- Carries encoder head, brake solenoid and a tube's rear bearing behind a wrist motor. Datum: the joint's axis, with +x toward the side branch.
- Stands on four M3 posts at radius 33, every 90° from 45°.
- Bearing: Ø15, 4 wide, on the axis. It must be free to slide along it.
- Encoder head below, 3 thick: two M2 screws at (±7, 22).
- Solenoid: threaded nose M10 × 0.75, 4 long, at (−22.5, 0).
- A bundle of wires is tied down at the +x edge.
- The drive board above sheds heat through a soft pad, 12 × 24, centred at (15, −6).
- Housing inside Ø88, with bosses in to radius 37.5 at 60° and 300°; other wires pass at radius 40. A cap boss, about Ø9.8, comes down at (−41.5, 0).
- 3,000 a year.

Everything here sits on one flat level, so a plate does it, laser cut without tooling. Aluminium takes the board's heat and leads it to the posts.

The thickness is 4 mm. That is the bearing's full width, and gives the solenoid's fine thread about five turns. The bearing hole is 15.02: close enough to centre the encoder head on the tube, loose enough for the outer ring to slide, so the plate never pushes the tube along its axis. The laser holds only about 0.1 mm, too coarse for that fit, so it cuts this hole at 14.7 and the solenoid's at 8.7. The bearing's is then reamed to 15.02, and the solenoid's, drawn at its thread's full 10, is drilled 9.25 and tapped M10 × 0.75.

The disc is Ø73.4. That leaves 2.1 mm outside the post holes and about 3 mm to the middle of the wires that pass. Only the cap's boss comes too near, so a scallop of 6 mm radius round its centre keeps about 1.1 mm clear.

The post holes are 3.2 and the encoder's 2.4, and a slot of 7 × 3 near the +x edge takes a cable tie, with a 3 mm bar outside it.

CAD program (build123d, mm):

```python
"""Small encoder plate."""

import math
from types import SimpleNamespace as Sizes
from build123d import *

SEAM_GAP = 1  # between a housing and the socket that it turns on
CLEAR = {2: 2.4, 3: 3.4, 4: 4.5, 5: 5.5, 6: 6.6, 8: 9}
FLOAT = 0.02  # play of a bearing's outer ring that slides along its seat
SHOULDER_SEAM = Sizes(name="Shoulder", d=130, spigot=120, depth=12, screw=4, length=10, count=10, at=5.5, band=11.5)
WRIST_SEAM = Sizes(name="Wrist", d=88, spigot=80, depth=11, screw=3, length=8, count=8, at=5, band=10)
LARGE = Sizes(
    name="Large", gear="strain wave reducer, hollow unit 25, 100 to 1, 67 N m, bore 29, with dowel holes", gear_d=115, gear_flange=9, gear_pcd=102, gear_body=90, gear_depth=27.5,
    gear_rise=21, gear_length=55.5, gear_bore=29, gear_shaft=35, output_d=76, output_pcd=57, input_d=42, input_pcd=35.5, gear_grams=(1428, 420, 200),
    seat=14, screw=4, gear_screw=16, output_screw=12, load_ring=1, dowel_angles=(45, 135, 225, 315), flange_z=-SEAM_GAP - SHOULDER_SEAM.depth,
    motor_d=85, stack=13, winding=5.5, motor_rim=2.2, lead_r=36.5, lead_pitch=3, lead_slot=12, stator_bore=63, rotor_bore=51, motor_torque=1.4, torque_constant=0.15, motor_grams=(164, 168, 120),
    lift=0, shaft_screw=20, shaft_bore=21, journal=25, bearing="6805", bearing_d=37, bearing_w=7, inner_ring=28.8,
    washer_d=37, star_root=17, spoke=5, wave_name="Large", wave_t=0.55, wave_preload=0.5, wave_force=300,
    tube=19, tube_bore=14, tube_bearing=Sizes(bearing="6703", journal=17, inner_ring=19.6, bearing_d=23, bearing_w=4), tube_nut=20,
    output_ring=30, motor_ring=44, pin_r=28, post_r=45.5, board_d=102, pad=Sizes(x=21, y=-11, wide=16, long=36), rated=90, peak=150,
    sockets={"J1": (0, -32), "J2": (38, 8), "J3": (40, -14), "J4": (0, 41), "J5": (-36, 18)})  # bus by the tube, bus by the side, motor, encoders, brake
SMALL = Sizes(
    name="Small", gear="strain wave reducer, hollow unit 17, 100 to 1, 24 N m, bore 19", gear_d=84, gear_flange=7, gear_pcd=74, gear_body=64, gear_depth=28.5,
    gear_rise=20, gear_length=56.5, gear_bore=19, gear_shaft=24, output_d=54, output_pcd=40, input_d=32, input_pcd=25.5, gear_grams=(680, 200, 120),
    seat=12, screw=3, gear_screw=12, output_screw=8, load_ring=0, dowel_angles=(), flange_z=-SEAM_GAP - WRIST_SEAM.depth,
    motor_d=60, stack=10, winding=4.5, motor_rim=1.8, lead_r=25.5, lead_pitch=1.8, lead_slot=8, stator_bore=43, rotor_bore=33, motor_torque=0.5, torque_constant=0.09, motor_grams=(68, 70, 54),
    lift=0, shaft_screw=16, shaft_bore=13.5, journal=17, bearing="6803", bearing_d=26, bearing_w=5, inner_ring=19.9,
    washer_d=24, star_root=12, spoke=4, wave_name="Small", wave_t=0.35, wave_preload=0.35, wave_force=100,
    tube=12, tube_bore=8, tube_bearing=Sizes(bearing="6700", journal=10, inner_ring=12.2, bearing_d=15, bearing_w=4), tube_nut=13,
    output_ring=21, motor_ring=34, pin_r=22.5, post_r=33, board_d=80, pad=Sizes(x=15, y=-6, wide=12, long=24), rated=24, peak=50,
    sockets={"J1": (0, -27), "J2": (27, 8), "J3": (27, -9), "J4": (0, 31), "J5": (-29, 14), "J6": (-4, 22)})  # and tool
HEAVY = Sizes(**vars(LARGE) | dict(gear="high-torque strain wave reducer, hollow unit 25, 100 to 1, 87 N m, bore 29, with dowel holes", stack=23, motor_torque=2.4,
                                   motor_grams=(291, 170, 191), shaft_screw=30, wave_name="Heavy", wave_t=0.6, wave_force=400, rated=140, peak=200))
HEAVY.lift = HEAVY.stack - LARGE.stack  # of all that lies behind the motor
INPUT_THREAD = 4.5
FLANGE_T = 3
WASHER_T = 1
STAR_T = 1.5
PRESSURE_T = 1.5
WAVE_HIGH = 1.2
POST = 16
POST_BOSS = 7.4
POST_CLEAR = 3.2
POST_ANGLES = (45, 135, 225, 315)
PLATE_T = 4
BOARD_SPACER = 3
BOARD_T = 1.6
RETAINER_SPACER = 12
RING_T = 3
READ_GAP = 0.5
READ_T = 3
READ_PITCH = 14
SOLENOID_THREAD = 10
TIE_SLOT = (7, 3)
TIE_BAR = 3
for drive in HEAVY, LARGE, SMALL:
    drive.face_z = drive.seat - drive.gear_rise  # output face
    drive.gear_top = drive.seat + drive.gear_depth
    drive.input_z = drive.face_z - 1 + drive.gear_length
    drive.output_thread = 1.5 * drive.screw
    drive.stack_z = drive.input_z + 3
    drive.stack_top = drive.stack_z + drive.stack
    drive.hub = drive.shaft_screw - INPUT_THREAD + 0.5
    drive.hub_top = drive.input_z + drive.hub
    drive.sleeve_top = drive.stack_top + drive.winding + 3
    drive.sleeve_bore = drive.motor_d - 1.6
    drive.bearing_z = drive.sleeve_top + FLANGE_T - drive.bearing_w
    drive.star_z = drive.bearing_z + drive.bearing_w + WASHER_T
    drive.wave_z = drive.star_z + STAR_T + PRESSURE_T
    drive.nut_z = drive.wave_z + WAVE_HIGH  # the shoulder that the encoder hub is screwed down on
    drive.nut_thread = drive.journal - 1
    drive.plate_r = drive.post_r + POST_BOSS / 2
    drive.plate_z = drive.sleeve_top + FLANGE_T + POST
    drive.ring_top = drive.plate_z - READ_T - READ_GAP
    drive.shaft_top = drive.ring_top - RING_T - READ_GAP
    drive.tube_nut_z = drive.plate_z + drive.tube_bearing.bearing_w
    drive.read_y = drive.motor_ring / 2 + 5  # the read head's screws
    drive.board_z = drive.plate_z + PLATE_T + BOARD_SPACER
    drive.retainer_z = drive.board_z + BOARD_T + RETAINER_SPACER
LARGE.scallop_r, SMALL.scallop_r, SCALLOP = 54.5, 41.5, 12  # the boards, and the wrists' encoder plate, clear the caps' bosses
CAP_SCREW_ANGLES = (60, 180, 300)


def polar(radius, degrees, z=0):
    return Vector(radius * math.cos(math.radians(degrees)), radius * math.sin(math.radians(degrees)), z)


def read_head_screws(drive, z):
    return [Vector(side * READ_PITCH / 2, drive.read_y, z) for side in (-1, 1)]


def encoder_plate_blank(drive):
    with BuildSketch() as blank:
        Circle(drive.plate_r)
        with Locations((drive.plate_r - TIE_BAR - TIE_SLOT[1] / 2, 0)):  # for a cable tie
            SlotOverall(*TIE_SLOT, rotation=90, mode=Mode.SUBTRACT)
        if drive is SMALL:  # the cap's lowest boss reaches down past the plate
            with Locations(polar(drive.scallop_r, CAP_SCREW_ANGLES[1])):
                Circle(SCALLOP / 2, mode=Mode.SUBTRACT)
    return blank.sketch


drive = SMALL

with BuildPart() as plate:
    extrude(encoder_plate_blank(drive), PLATE_T)
    Hole((drive.tube_bearing.bearing_d + FLOAT) / 2)  # the wire tube's bearing centres the read head, and floats: the gear alone locates the tube
    with Locations(*[polar(drive.post_r, angle) for angle in POST_ANGLES]):
        Hole(POST_CLEAR / 2)
    with Locations((-drive.pin_r, 0)):
        Hole(SOLENOID_THREAD / 2)
    with Locations(*read_head_screws(drive, 0)):
        Hole(CLEAR[2] / 2)

result = plate.part
```
